A satellite antenna must look at open sky from above a drone's boards. This part carries it. Datum: midway between its two frame screws, on the 3 mm frame plate; x left, z up.

- Frame: screws from below at x ±29.3, heads sunk 1.5 mm; 2.2 mm peg holes 4.6 mm before and behind each.
- Clear: plugs to x ±21 and z 21; a dongle 20.4 mm wide to z 31.
- Antenna: 18 x 18 x 4 mm, with a 0.5 mm solder bead on top, on a board 24 x 21 x 1 mm, its four corners cut off at 45° by 3.5 mm. A tray presses the board up from below. It needs 9 mm under the board and takes 1.7 mm screws at x ±15.
- A radio aerial, 1.6 mm thick and 56 long, lies crosswise under the board. Its receiver, 12.5 x 12.9 x 3.2 mm, is tied to this part on the right, facing inward.
- When a battery is pressed in, the aircraft rests upside down on this part: 25 N.
- Total height up to 67 mm; 500 a year.

Two legs, 4 mm thick, rise outside the plugs and meet in a crown that holds the antenna board's underside at z 47. With the tray's 9 mm, that leaves 7 mm over the dongle. The board enters a recess from below, and the antenna looks up through an 18.4 mm opening.

The crown widens to 27.6 mm, since the opening takes most of its middle. Treated as a plain beam between the feet, it sees 12.5 N × 20 mm on about 23 mm³ at the opening's edge: 11 MPa, low for PA12. Four corner guards stand 0.8 mm above the antenna's solder bead, so the upturned aircraft rests on nylon.

The feet thicken inward by 1.4 mm round their screws, and two pegs locate each. Holes through both shoulders take the aerial; a flat and notches seat the receiver and its tie.

It is powder-printed lying down, so the layers run along the legs.

CAD program (build123d, mm):

```python
"""Arch."""

from build123d import *

PLATE_T = 3
LEAD_IN = 0.3
PEG_D = 2
HEAD_SINK = 1.5
PILOT = {2: 1.6, 1.7: 1.35, 1.4: 1.1}  # for thread-forming screws in nylon, which go in 2 d and their point
FRAME_SCREW_L = 9.5
PILOT_DEPTH = FRAME_SCREW_L - PLATE_T + 0.5
THIN_T = 1
ARCH_HALF = 7.25
FOOT_X = 29.3
PEG_Y = 4.6
ARCH_OUT = [(31.8, 22), (30.6, 31.5), (27, 39.8), (21, 46.2), (13, 50.7), (0, 53)]
ARCH_IN = [(27.8, 23), (26.7, 31.5), (23.5, 38.3), (18, 43.7), (11, 46.9), (0, 48)]
CROWN_PLAN = [(27, ARCH_HALF), (20, 8.5), (13.5, 11.5), (7, 13.3), (0, 13.8)]
PATCH_W = 18
GNSS_Z, GNSS_W, GNSS_L, GNSS_CORNER = 47, 24, 21, 3.5
TRAY_HOLE = 15
TRAY_TOP = 44.3
DIPOLE_Y = 3.3
DIPOLE_Z = 41.9
DIPOLE_D = 1.6
TIE_W = 1.8
TIE_Z = 18.3
RECEIVER, RECEIVER_Z = (3.2, 12.5, 12.9), 17.2
ON_FLOOR = (Align.CENTER, Align.CENTER, Align.MIN)
HANGING = (Align.CENTER, Align.CENTER, Align.MAX)


def four(x, y):
    return [(x, -y), (x, y), (-x, y), (-x, -y)]


def both_sides(half):
    """Corners on the +x side, followed by their mirror images."""
    return half + [(-c[0], *c[1:]) for c in reversed(half)]


def outline(corners):
    """A flat face through corners (x, y) or (x, y, radius)."""
    points = [c[:2] for c in corners]
    if sum(a[0] * b[1] - a[1] * b[0] for a, b in zip(points, points[1:] + points[:1])) < 0:
        points.reverse()
    with BuildSketch() as face:
        Polygon(*points, align=None)
        for x, y, radius in (c for c in corners if len(c) == 3):
            fillet(face.vertices().sort_by_distance((x, y, 0))[0], radius)
    return face.sketch


def make_peg():
    with BuildPart() as peg:
        Cylinder(PEG_D / 2, PLATE_T - 1, align=HANGING)
        chamfer(peg.edges().group_by(Axis.Z)[0], LEAD_IN)
    return peg.part


def arch_face(rows):
    x, z = rows[0]
    with BuildSketch() as face:
        with BuildLine():
            Polyline((-x, z), (-x, 0), (x, 0), (x, z))
            Spline(*rows, *[(-a, b) for a, b in reversed(rows[:-1])], tangents=((0, 1), (0, -1)), tangent_scalars=(1, 1))
        make_face()
    return face.sketch


def crown_face():
    x, y = CROWN_PLAN[0]
    with BuildSketch() as face:
        with BuildLine():
            for s in (1, -1):
                Spline(*[(a, s * b) for a, b in CROWN_PLAN + [(-a, b) for a, b in reversed(CROWN_PLAN[:-1])]], tangents=((-1, 0), (-1, 0)), tangent_scalars=(1, 1))
                Polyline((s * x, y), (s * 40, y), (s * 40, -y), (s * x, -y))
        make_face()
    return face.sketch


def gnss_face(more=0):
    x, y = GNSS_W / 2 + more, GNSS_L / 2 + more
    return outline(both_sides([(x - GNSS_CORNER, -y), (x, GNSS_CORNER - y), (x, y - GNSS_CORNER), (x - GNSS_CORNER, y)]))


out, inner, top = ARCH_OUT[0][0], ARCH_IN[0][0], ARCH_OUT[-1][1]
with BuildPart() as arch:
    with BuildSketch(Plane.XZ):
        add(arch_face(ARCH_OUT))
        add(arch_face(ARCH_IN), mode=Mode.SUBTRACT)
    extrude(amount=15, both=True)
    extrude(crown_face(), top + 1, mode=Mode.INTERSECT)
    rims = [e for e in arch.edges() if abs((e @ 0.5).Y) > ARCH_HALF - 0.01 and (e @ 0.5).Z > 0.01 and abs(abs((e @ 0.5).X) - CROWN_PLAN[0][0]) > 0.01]
    fillet(rims, 0.9)
    for s in (1, -1):  # the feet thicken inward round their screws
        with BuildSketch(Plane.XZ):
            add(outline([(s * (inner + 0.5), 0), (s * (inner - 1.4), 0), (s * (inner - 1.4), 8), (s * (inner + 0.5), 17)]))
        extrude(amount=ARCH_HALF - 1, both=True)
    for x, y in four(PATCH_W / 2 - 0.6, PATCH_W / 2 - 0.6):  # corner guards of the patch
        for z, width in ((top - 3.2, 6.4), (top + 0.3, 3.6)):
            with BuildSketch(Plane.XY.offset(z)):
                with Locations((x, y * (0.94 if z < top else 1))):
                    RectangleRounded(width, min(width, 5), 1.2)
        loft()
    with Locations((TRAY_HOLE, 0, TRAY_TOP), (-TRAY_HOLE, 0, TRAY_TOP)):
        Cylinder(2.3, 3.5, align=ON_FLOOR)
        Cylinder(PILOT[1.7] / 2, 8, align=ON_FLOOR, mode=Mode.SUBTRACT)
    with BuildSketch(Plane.XY.offset(GNSS_Z)):
        RectangleRounded(PATCH_W + 0.4, PATCH_W + 0.4, 0.8)
    extrude(amount=10, mode=Mode.SUBTRACT)
    extrude(Pos(0, 0, GNSS_Z + THIN_T) * gnss_face(0.25), -4, mode=Mode.SUBTRACT)
    with BuildSketch(Plane.YZ):
        with Locations((DIPOLE_Y, DIPOLE_Z)):
            Circle(DIPOLE_D / 2 + 0.1)
    extrude(amount=out, both=True, mode=Mode.SUBTRACT)
    with Locations(*[(x, y, TIE_Z) for x, y in four(FOOT_X, ARCH_HALF)]):  # notches for a cable tie
        Box(8, 1.2, TIE_W + 0.5, mode=Mode.SUBTRACT)
    with Locations((-inner, 0, RECEIVER_Z)):  # flat seat of the control receiver
        Box(3, 2 * ARCH_HALF, RECEIVER[2] + 0.3, align=(Align.MIN, Align.CENTER, Align.MIN), mode=Mode.SUBTRACT)
    for s in (1, -1):  # sunk arrows that point to the nose
        with BuildSketch(Plane.YZ.offset(s * out)):
            add(outline([(-4.5, 6), (5, 2.7), (2.8, 6), (5, 9.3)]))
        extrude(amount=0.4, both=True, mode=Mode.SUBTRACT)
    with Locations(*four(FOOT_X, PEG_Y)):
        add(make_peg())
    with Locations((FOOT_X, 0), (-FOOT_X, 0)):
        Cylinder(PILOT[2] / 2, PILOT_DEPTH + HEAD_SINK, align=ON_FLOOR, mode=Mode.SUBTRACT)

result = arch.part
```
